This shell covers the right upper arm of a training manikin, 200 a year. Measure from the shoulder centre: x toward the head, z to the front, in mm.

The shoulder cap ends at x −80, an oval 100 × 104, and the arm turns ±60° against it. The bone inside has M4 lugs facing back at x −155 (z −47) and x −235 (z −42.5). The elbow axis is at x −320. The forearm's bone, 8 thick, swings forward to 110°, and its shell has a mouth of 38 inside radius that starts 22 below the axis and is cut away in front down to 72 below it. A 1.6 lead passes the elbow beside the bone, 18 off its middle at the axis and about 11 off where it leaves this shell. The elbow's M8 bolt is set from either side, through holes that soft caps, 24.5 across, then plug.

A soft needle pad, 44.5 × 18.5 with round ends, plugs in at the front at x −222 and must be squeezed tight. Two fluid ports with 7.85 bodies are glued in on the outer side, at x −150 and −125.

Joint friction alone holds the arm up, so stay under 0.4 kg.

Mass decides the wall. The surface is about 760 cm², so 3 mm of PVC weighs some 0.3 kg, while 5 mm would weigh about 0.5 and break the limit. Rotational moulding makes the closed form in one piece, and a router cuts the openings.

The upper edge stops at x −82, leaving a 2 mm seam to the shoulder cap. The elbow end is a dome 42 mm deep. Where the forearm's mouth passes, it measures about 35 to 36 mm in radius against 38, so it clears by 2 mm or more.

The forearm swings forward, so the 25 mm slot reaches 32 mm above the elbow axis in front. At the back it starts 33 mm below the axis. Holes of 24 mm on both flanks give access to the bolt.

The pad's window is 44 × 18 mm, half a millimetre smaller than the plug each way, which grips it. The ports get 8 mm holes, with room for glue. Two 4.5 mm holes take the bone's screws.

The model, in FreeCAD:

```python
"""Right upper arm shell."""

import math
import FreeCAD as App
import Part
from FreeCAD import Vector

FAR = 1200  # beyond any piece
UPPER_ARM = 320
LUG_D = 4.5  # clearance holes
SEAM = 80  # the twisting seam from the joint's centre
PIVOT_CAP = 24
UPPER_ARM_FORM = ((-UPPER_ARM - 42, -41, 41, -42, 42, 2), (-UPPER_ARM, -41, 41, -42, 42, 2), (-265, -42, 42, -44, 43, 2), (-180, -47, 47, -50, 53, 2),
                  (-80, -50, 50, -52, 52, 2), (-48, -50, 50, -52, 52, 2))
ENDS, WALL, COUNT, STEP = (42, 26), 3, 24, 8
PAD = (44, 18)
LUER_D = 8
VEIN_PAD_X = -222
LUER_PORTS = (-150, 100), (-125, 100)  # feed and drain of a needle site
LUGS = (-155, 180), (-235, 180)
LAP = 0.5  # the cuts from front and back each pass the middle by this


def polar(r, degrees):
    return r * math.cos(math.radians(degrees)), r * math.sin(math.radians(degrees))


def last_before(values, x):
    """The index of the last of the rising values that is not above x."""
    return sum(1 for v in values if v <= x) - 1


def blend(rows, x):
    """The row at x, on curves that pass through the given rows and never overshoot them."""
    k = min(max(last_before([r[0] for r in rows], x), 0), len(rows) - 2)

    def rate(j, i):
        near = rows[max(j - 1, 0):j + 2]
        p, q = [(b[i] - a[i]) / (b[0] - a[0]) for a, b in (near[:2], near[-2:])]
        return 2 * p * q / (p + q) if p * q > 0 else 0

    h = rows[k + 1][0] - rows[k][0]
    t = (x - rows[k][0]) / h
    return [(1 + 2 * t) * (1 - t) ** 2 * rows[k][i] + t * (1 - t) ** 2 * h * rate(k, i) + t * t * (3 - 2 * t) * rows[k + 1][i] + t * t * (t - 1) * h * rate(k + 1, i)
            for i in range(1, len(rows[0]))]


def section(x, angles):
    """Points of the form's surface at x, at degrees round from its front toward +y."""
    rows = UPPER_ARM_FORM
    y0, y1, z0, z1, n = blend(rows, x)
    size = 1
    for depth, gone in zip(ENDS, (x - rows[0][0], rows[-1][0] - x)):
        if 0 < gone < depth:
            size *= math.sqrt(1 - (1 - gone / depth) ** 2)
    points = []
    for c, s in (polar(1, a) for a in angles):
        r = size / (abs(s) ** n + abs(c) ** n) ** (1 / n)
        points.append(Vector(x, (y0 + y1 + (y1 - y0) * r * s) / 2, (z0 + z1 + (z1 - z0) * r * c) / 2))
    return points


def spot(x, angle=0):
    """A point on the form's surface, and the direction out of it."""
    before, at, after = section(x, (angle - 0.1, angle, angle + 0.1))
    normal = (section(x + 0.1, [angle])[0] - section(x - 0.1, [angle])[0]).cross(after - before).normalize()
    return at, normal


def hull(inset=0):
    """The solid of the form, lofted through even sections; inset moves its surface inward."""
    first, last = UPPER_ARM_FORM[0][0] + ENDS[0] / 250, UPPER_ARM_FORM[-1][0] - ENDS[1] / 250
    fine = [first + (last - first) * (1 - math.cos(math.pi * k / 200)) / 2 for k in range(201)]
    rims = [section(x, (0, 90, 180, 270)) for x in fine]
    run = [0]
    for a, b in zip(rims, rims[1:]):
        run.append(run[-1] + sum((p - q).Length for p, q in zip(a, b)) / 4)
    count = round(run[-1] / STEP)
    stations = [first]
    for k in range(1, count):
        s = run[-1] * k / count
        i = last_before(run, s)
        stations.append(fine[i] + (fine[i + 1] - fine[i]) * (s - run[i]) / (run[i + 1] - run[i]))
    stations.append(last)
    angles = [360 * k / COUNT - 180 for k in range(COUNT)]
    net = [section(x, angles) for x in stations]
    wires = []
    for i, ring in enumerate(net):
        before, after = net[max(i - 1, 0)], net[min(i + 1, count)]
        moved = [p - (after[k] - before[k]).cross(ring[(k + 1) % COUNT] - ring[k - 1]).normalize() * inset for k, p in enumerate(ring)]
        if i in (0, count):  # a closed end moves in
            x = stations[i] + (-inset if i else inset)
            moved = [Vector(x, p.y, p.z) for p in moved]
        curve = Part.BSplineCurve()
        curve.interpolate(Points=moved, PeriodicFlag=True, Parameters=[float(k) for k in range(COUNT + 1)])
        wires.append(Part.Wire([curve.toShape()]))
    return Part.makeLoft(wires, True, False, False, 8)


def oblong(x0, x1, width, r, side):
    """A window with round corners, cut toward the front (1) or the back (-1)."""
    z = -LAP if side > 0 else LAP - FAR
    box = Part.makeBox(x1 - x0, width, FAR, Vector(x0, -width / 2, z))
    return box.makeFillet(r, [e for e in box.Edges if e.BoundBox.ZLength > FAR / 2])


def pad_window(x):
    length, width = PAD
    a, r = (length - width) / 2, width / 2
    p1, p2 = Vector(x - a, -r, -LAP), Vector(x + a, -r, -LAP)
    p3, p4 = Vector(x + a, r, -LAP), Vector(x - a, r, -LAP)
    wire = Part.Wire([
        Part.LineSegment(p1, p2).toShape(),
        Part.Arc(p2, Vector(x + a + r, 0, -LAP), p3).toShape(),
        Part.LineSegment(p3, p4).toShape(),
        Part.Arc(p4, Vector(x - a - r, 0, -LAP), p1).toShape(),
    ])
    return Part.Face(wire).extrude(Vector(0, 0, FAR))


def hole(place, d):
    at, normal = place
    return Part.makeCylinder(d / 2, 2 + WALL + d / 4, at + normal * 2, normal * -1)


top = Part.makeBox(58, 148, 2 * FAR, Vector(-SEAM - 2, -74, -FAR))
front = [oblong(-UPPER_ARM - 70, -UPPER_ARM + 32, 25, 9, 1), pad_window(VEIN_PAD_X)]
back = [oblong(-UPPER_ARM - 70, -UPPER_ARM - 33, 25, 10, -1)]

holes = [hole(spot(*lug), LUG_D) for lug in LUGS]
for y in blend(UPPER_ARM_FORM, -UPPER_ARM)[:2]:
    holes.append(hole((Vector(-UPPER_ARM, y, 0), Vector(0, math.copysign(1, y), 0)), PIVOT_CAP))
holes += [hole(spot(*port), LUER_D) for port in LUER_PORTS]

part = hull().cut(hull(WALL))
for tool in [top, *front, *back, *holes]:
    part = part.cut(tool)

result = part.removeSplitter()
Part.show(result)
```
